- Carries one end of a curved door leaf round the edge of a fixed side skin.
- Datum: pivot axis, outer face z 0; −y points out through the shut leaf; mm. Opens anticlockwise, seen from +z.
- Pivot: pressed bush, 11.09 outside.
- Leaf bosses at z 18, 3.5 screws: y −34, x −64.4 and −44.4; y −10, x −197.4.
- Tie bar on the inner face: M4 at (−67.5, −18), (−52.5, −18).
- Drive link: shoulder screw, M4 × 4 thread, at (−17.6, 21.8).
- Hand release: through a hole in the side skin, a thumb presses the arm's edge at (25.8, 52.9) with 35 N and turns the unlocked leaf open.
- Fixed 10 mm stop at (−62.9, −3.3) must end the swing shut and at 101°.
- Lock bolt: 10 diameter, along x at y 32, tip at x −176.4. It holds the shut leaf with 3 mm play, and the leaf can be pushed shut past it.
- Skin edge, leaf shut: outer corner (−1.5, −24.3), running off at 40° from +x and curving to 54° within 33 mm; 3 thick, toward the pivot.
- Worst torque 2.2 N·m. 4,000 a year, four per robot.

The skin's edge lies between pivot and leaf, so a straight arm would hit it on opening. This arm goes round: a spoke leads from the hub to a curved neck of 41 to 57 mm radius. The edge, 24.3 mm from the pivot, swings through the space between hub and neck.

It is 4 mm steel, laser-cut, with two tabs bent up to meet the leaf's bosses. The thickness also gives the link screw nearly six turns of thread. At 2.2 N·m the 13 mm spoke sees about 20 MPa across the screw's hole.

One outline does the other jobs. The bar's edge meets the stop when shut, and a hook on the neck's tail meets it at 101°. The bar's far end is a barb that overlaps the bolt by 7 mm; its 30° ramp pushes the bolt back as the leaf closes. The bush seat is reamed after bending.

CAD program (build123d, mm):

```python
"""Hinge arm A. A gooseneck round the jamb, about its pivot; +x runs along the leaf and the tabs stand toward -y.
Its bar stiffens the leaf, meets the stop when shut, and ends in the barb for the bolt; the hook on its tail meets the stop when open."""

from math import asin, cos, degrees, radians, sin, tan
from build123d import *

SIDES = (1, -1)
UP = (0, 0, 1)
FORE = (0, -1, 0)
CLEAR = {3: 3.4, 3.5: 3.9, 4: 4.5, 5: 5.5, 6: 6.6, 8: 9}  # clearance holes by screw size
DOOR_HEADING = 36  # the way a leaf faces, from straight ahead
DOOR_SWING = 100
HINGE_X = 198
HINGE_Y = -112
HINGE_T = 4
HINGE_BUSH_D = 11
NECK_R, SPOKE_W, HUB_R, TAIL_ANGLE, HOOK_R = (41, 57), 13, 9, 100, 68
STILE_AT = (-60, -18)
STILE_HOLES = 15
STOP_R = 63
STOP_ANGLE = 219
STOP_SWING = DOOR_SWING + 1
STOP_POST = (10, 20)
TABS = [(241, (22, 58), {30: 16.5, 50: 11}), (217, (-115, -91), {-103: 13})]  # face along the leaf's heading; span and holes across it, with each pilot's depth
TAB_HOLE_Z, TAB_H = 18, 26
LATCH_AT = (-72, 175)
BOLT_D, BOLT_STROKE, BARB_GRIP, BARB_PLAY, BARB_LAND, BARB_RAMP = 10, 10, 7, 3, 4, 30  # the play lets a leaf lock from 1 degree ajar; the ramp lets it be pushed shut
CRANK_R = 28
CRANK_ANGLE = 165


def polar(r, angle):
    return Vector(r * cos(radians(angle)), r * sin(radians(angle)))


def bores(points, d, mode=Mode.SUBTRACT):
    """Round holes in the sketch being drawn."""
    with Locations(*points):
        Circle(d / 2, mode=mode)


def facing(heading, z=0):
    """An upright plane that looks outward, turned by heading from straight ahead toward the right."""
    return Plane((0, 0, z), x_dir=polar(1, heading), z_dir=polar(1, heading - 90))


def peg(at, way, d, length, draft=0):
    """A round body that starts at diameter d and widens by draft."""
    place = Plane(at, z_dir=way)
    if not draft:
        return Solid.make_cylinder(d / 2, length, place)
    return Solid.make_cone(d / 2, d / 2 + length * tan(radians(draft)), length, place)


def flange(at, outward, fold, width, height, t, angle=90):
    """A bend of radius t and its leg. at: the middle of the sheet's edge, on the inside face; height: the leg's straight length plus t."""
    inner, outer = (Vector(0, t) + polar(r, angle - 90) for r in (t, 2 * t))
    leg = polar(height - t, angle)
    with BuildPart() as part:
        with BuildSketch(Plane(at, x_dir=outward, z_dir=Vector(outward).cross(Vector(fold)))):
            with BuildLine():
                CenterArc((0, t), t, 270, angle)
                CenterArc((0, t), 2 * t, 270, angle)
                Line((0, 0), (0, -t))
                if height > t:
                    Polyline(inner, inner + leg, outer + leg, outer)
                else:
                    Line(inner, outer)
            make_face()
        extrude(amount=width / 2, both=True)
    return part.part


LEAF = facing(DOOR_HEADING)
STILE_SCREWS = [(STILE_AT[0] + s * STILE_HOLES / 2, STILE_AT[1]) for s in SIDES]

t, (r0, r1), pin = HINGE_T, NECK_R, STOP_POST[0] / 2
spoke, tail, stop = (angle - DOOR_HEADING for angle in (CRANK_ANGLE, TAIL_ANGLE, STOP_ANGLE))
pivot = LEAF.to_local_coords(Vector(HINGE_X, HINGE_Y))
tabs = [(u0 - pivot.X, u1 - pivot.X, pivot.Z - face + 2 * t) for face, (u0, u1), _ in TABS]
(a0, a1, a), (b0, b1, b) = tabs
shut, hook = polar(STOP_R, stop).Y - pin, stop - STOP_SWING - degrees(asin(pin / STOP_R))
nose, barb = LATCH_AT[0] - pivot.X - BOLT_STROKE, pivot.Z - LATCH_AT[1] + BOLT_D / 2 + BARB_PLAY
bar = [(a0, a), (a1, a), (a1, shut - 8), polar(r0 + 3, 190), polar(r1 - 6, stop), (-r1 + 1, shut), (a0 - 4, shut), (nose - 2, b + 16)]
back = barb + BARB_LAND + (BARB_GRIP + 2) / tan(radians(BARB_RAMP))
bar += [(nose - 2, barb), (nose + BARB_GRIP, barb), (nose + BARB_GRIP, barb + BARB_LAND), (nose - 2, back), (nose - 12, back), (nose - 15, b + 18), (b0, b + 12)]
bar += [(b0, b), (b1, b), (b1, b + t / 2), (b1 + t, b + t / 2), (b1 + 3 * t, b - t / 2), (a0 - 3 * t, a), (a0 - t, a + t / 2), (a0, a + t / 2)]
with BuildPart() as part:
    with BuildSketch() as outline:
        Circle(r1)
        Polygon(polar(r0, tail), polar(HOOK_R, tail), polar(HOOK_R, hook), polar(r0, hook), align=None)
        Circle(r0, mode=Mode.SUBTRACT)
        Polygon((0, 0), polar(120, tail), (-200, 120), (-200, shut - 8), (0, shut - 8), align=None, mode=Mode.INTERSECT)
        Polygon(*bar, align=None)
        fillet(outline.vertices().filter_by_position(Axis.X, b0 - 1, a0).filter_by_position(Axis.Y, back - 1, back + 1), 4)  # a hand meets the barb on the open leaf
        with Locations(Rot(0, 0, spoke) * Pos((r1 - SPOKE_W) / 2, 0)):
            SlotCenterToCenter(r1 - SPOKE_W, SPOKE_W)
        Circle(HUB_R)
        bores([(0, 0)], HINGE_BUSH_D)
        bores([polar(CRANK_R, spoke)], 4)
        bores(STILE_SCREWS, CLEAR[4])
    extrude(amount=t)
    for (u0, u1, root), (_, _, holes) in zip(tabs, TABS):
        add(flange(((u0 + u1) / 2, root, t), FORE, UP, u1 - u0, TAB_H - t, t))
        add([peg((u - pivot.X, root, TAB_HOLE_Z), FORE, CLEAR[3.5], 2 * t) for u in holes], mode=Mode.SUBTRACT)

result = part.part
```
